Each of the splicer's two key panels has a pilot lamp. The LED sits well below the surface, so we need a piece that brings its light up and fills the opening in the deck. Two a machine, so 3,000 a year.

Take the deck's underside at the centre of the opening as datum. The deck is 2 mm thick there and the opening 6.2 x 3.7 mm, with corners of about 1.6 mm. Under the deck lies a soft silicone mat, 1 mm thick, with a hole of 7.34 x 3.44 mm on the same centre. The LED is on a board whose face is 5 mm below the datum, right under the centre; leave 1.2 mm above the board for it.

The piece mustn't come out upward. It'll see knocks, rain and -10 to 50 °C.

The light has about 6 mm to travel, from just over the LED to the top of the deck, so the part is one frosted solid. Polycarbonate passes light and takes knocks that would crack acrylic. Moulding forms it in one shot.

The lens measures 6 x 3.5 mm, which leaves 0.1 mm all round in the opening, and stands 0.3 mm above the deck so that it shows from the side. Its upper edge is rounded by 0.3 mm.

Below it a foot 7.4 mm long reaches 0.6 mm beyond the opening at each end, so the lens cannot come out upward. The foot is as thick as the mat and 0.06 mm larger than its hole, and the silicone grips it without glue.

A round stem, 2 mm across and 2.7 mm long, goes on down from the foot. It ends 1.3 mm above the board, close over the LED, and so catches light that would otherwise spread under the deck.

CAD program (build123d, mm):

```python
"""Light pipe."""

from functools import cache
from math import radians, tan
from build123d import *

DRAFT = 1.0
WALL = 2.0
PILOT_LAMP = (56.5, 24.5, 6, 3.5, 1.5)
MAT_T, LIGHT_PIPE_STEM, LIGHT_PIPE_FOOT = 1.0, (2.0, 2.7), (7.4, *PILOT_LAMP[3:])
APART = Mode.PRIVATE
RIGHT = (1, 0, 0)
FRONT = (0, 1, 0)
UP = (0, 0, 1)
AXES = {"x": (FRONT, UP, RIGHT), "y": (RIGHT, UP, FRONT), "z": (RIGHT, FRONT, UP)}


def outline(corners):
    """A sketch through corners (u, v), or (u, v, radius) where they are rounded."""
    points = [c[:2] for c in corners]
    area = sum(a[0] * b[1] - a[1] * b[0] for a, b in zip(points, points[1:] + points[:1]))
    with BuildSketch(mode=APART) as sketch:
        Polygon(*(points if area > 0 else points[::-1]), align=None)
        for radius in sorted({c[2] for c in corners if len(c) > 2 and c[2] > 0}):
            places = [Vector(c[:2]) for c in corners if len(c) > 2 and c[2] == radius]
            fillet([v for v in sketch.vertices() if any((Vector(v) - place).length < 1e-4 for place in places)], radius)
    return sketch.face()


def oblong(u0, u1, v0, v1, radius=0):
    return [(u0, v0, radius), (u1, v0, radius), (u1, v1, radius), (u0, v1, radius)]


def centred(u, v, width, height, radius=0):
    return oblong(u - width / 2, u + width / 2, v - height / 2, v + height / 2, radius)


def prisms(axis, outlines, start, end, mode=Mode.ADD, draft=0):
    """Outlines extruded along an axis, narrowing by draft from start to end. Corners are (y, z), (x, z) or (x, y)."""
    u, v, way = map(Vector, AXES[axis])
    plane = Plane(way * start, x_dir=u, z_dir=way * (1 if end > start else -1))
    flip = round(plane.y_dir.dot(v))
    solids = []
    for corners in outlines:
        with BuildPart(mode=APART) as feature:
            extrude(outline([(c[0], flip * c[1], *c[2:]) for c in corners]), abs(end - start), dir=UP)
        sides = feature.faces().filter_by(Axis.Z, reverse=True)
        solids.append(plane * (feature.solid().draft(sides, Plane.XY, draft) if draft else feature.solid()))
    if mode != APART:
        add(solids, mode=mode)
    return solids


def prism(axis, corners, start, end, mode=Mode.ADD, draft=0):
    return prisms(axis, [corners], start, end, mode, draft)[0]


def rounds(axis, centres, d, start, end, mode=Mode.ADD, draft=0, end_d=None):
    """Round bosses or holes along an axis: d at start, narrowing by draft, or to end_d."""
    u, v, way = map(Vector, AXES[axis])
    length = abs(end - start)
    end_d = d - 2 * length * tan(radians(draft)) if end_d is None else end_d
    planes = [Plane(u * a + v * b + way * start, x_dir=u, z_dir=way * (1 if end > start else -1)) for a, b in centres]
    add([Solid.make_cylinder(d / 2, length, p) if end_d == d else Solid.make_cone(d / 2, end_d / 2, length, p) for p in planes], mode=mode)


@cache
def make_light_pipe():
    """A pilot lamp's lens; its foot sits in the key mat under the deck, and its stem reaches down to the LED."""
    with BuildPart() as p:
        prism("z", centred(0, 0, *PILOT_LAMP[2:]), 0, WALL + 0.3, draft=DRAFT)
        fillet(p.edges().group_by(Axis.Z)[-1], 0.3)
        prism("z", centred(0, 0, *LIGHT_PIPE_FOOT), 0, -MAT_T)
        rounds("z", [(0, 0)], LIGHT_PIPE_STEM[0], -MAT_T, -MAT_T - LIGHT_PIPE_STEM[1], draft=DRAFT)
    return p.part


result = make_light_pipe()
```
